On a folding crane, steel pins 16 mm in diameter lock the legs, and this part stops a pin from sliding out. It uses a 3 mm cross hole in the pin, centred 2.5 mm beyond the face of a steel plate and 7.5 mm from the pin's end. The pin takes the crane's load; this part sees only shaking as the crane rolls. A user with oily fingers must fit and remove it without tools each time the legs fold, in damp garages. There are four on each crane, so 8,000 a year.

Spring wire of 2.5 mm passes the 3 mm hole freely. All bends lie in one plane, because the plate is close: the wire clears it by 1.25 mm.

One leg is straight, 52 mm long, and goes through the pin. The other grips the pin's outside over 85°. Its centreline radius is 9.05 mm, where wire just resting on the pin would have 9.25, so the clip stays sprung against the pin. Behind the pin the legs close to a gap of about 1 mm, and this waist keeps the clip from being pushed on too far. In front of the pin, where the tail begins, the legs stand 2.7 mm apart, and they must spring open to 6.5 mm, the steel between the hole and the pin's outside, before the clip can come off. A flared tail rides up over the pin when it is pushed on, and a round eye about 12 mm wide inside gives a finger something to pull.

The clip is formed on a wire bender and coated with zinc flake, which brings no hydrogen into the hard wire as electroplating can.

The part in OpenSCAD (millimetres):

```openscad
// R-clip.

$fn = 96;

PIN_D = 16;
CLIP_WIRE = 2.5;
CLIP_HOLE = 3;
CLIP_BITE = 0.2; // both legs of the clip press this far into the pin
CLIP_SADDLE = [(PIN_D + CLIP_WIRE) / 2 - CLIP_BITE, 85]; // radius, angle
CLIP_WAIST = [5, 80];
CLIP_TAIL = [10, 70];
CLIP_START = 55;
CLIP_RISE = 18;
CLIP_EYE = 210;
CLIP_TIP = [20, (CLIP_HOLE - CLIP_WIRE) / 2 + CLIP_BITE];

function polar(center, radius, angle) =
    center + radius * [cos(angle), sin(angle)];

// Stations along an arc: [point, angle of the normal to the left of the path].
function arc(center, radius, start, angle, first = 0) =
    let (steps = ceil($fn * abs(angle) / 360))
    [for (i = [first : steps])
        let (a = start + angle * i / steps)
        [polar(center, radius, a), angle < 0 ? a : a + 180]];

function clip_line() =
    let (
        saddle_r = CLIP_SADDLE[0], saddle_angle = CLIP_SADDLE[1],
        waist_r = CLIP_WAIST[0], waist_angle = CLIP_WAIST[1],
        tail_r = CLIP_TAIL[0], tail_angle = CLIP_TAIL[1],

        saddle_end = CLIP_START + saddle_angle,
        tail = polar([0, 0], saddle_r + tail_r, CLIP_START),
        tail_start = CLIP_START + 180,
        waist = polar([0, 0], saddle_r + waist_r, saddle_end),
        waist_start = saddle_end + 180,
        waist_end = waist_start - waist_angle,

        rise_angle = waist_end - 90,
        rise = polar(polar(waist, waist_r, waist_end), CLIP_RISE, rise_angle),

        eye_r = (rise[1] - CLIP_TIP[1]) / (1 - cos(CLIP_EYE)),
        eye_start = rise_angle - 90,
        eye = polar(rise, -eye_r, eye_start)
    )
    concat(
        [[CLIP_TIP, eye_start + CLIP_EYE]],
        arc(eye, eye_r, eye_start + CLIP_EYE, -CLIP_EYE),
        arc(waist, waist_r, waist_end, waist_angle),
        arc([0, 0], saddle_r, saddle_end, -saddle_angle, first = 1),
        arc(tail, tail_r, tail_start, tail_angle, first = 1)
    );

// Round wire along a flat line of stations.
module wire(line, d) {
    n = $fn;
    last = len(line) - 1;

    points = [
        for (s = line, j = [0 : n - 1])
            let (
                t = 360 * j / n,
                p = polar(s[0], d / 2 * cos(t), s[1])
            )
            [p[0], p[1], d / 2 * sin(t)]
    ];
    sides = [
        for (i = [0 : last - 1], j = [0 : n - 1])
            let (k = (j + 1) % n)
            [i * n + j, (i + 1) * n + j, (i + 1) * n + k, i * n + k]
    ];
    start_cap = [for (j = [0 : n - 1]) j];
    end_cap = [for (j = [n - 1 : -1 : 0]) last * n + j];

    polyhedron(points, concat([start_cap], sides, [end_cap]), convexity = 6);
}

module clip() {
    wire(clip_line(), CLIP_WIRE);
}

clip();
```
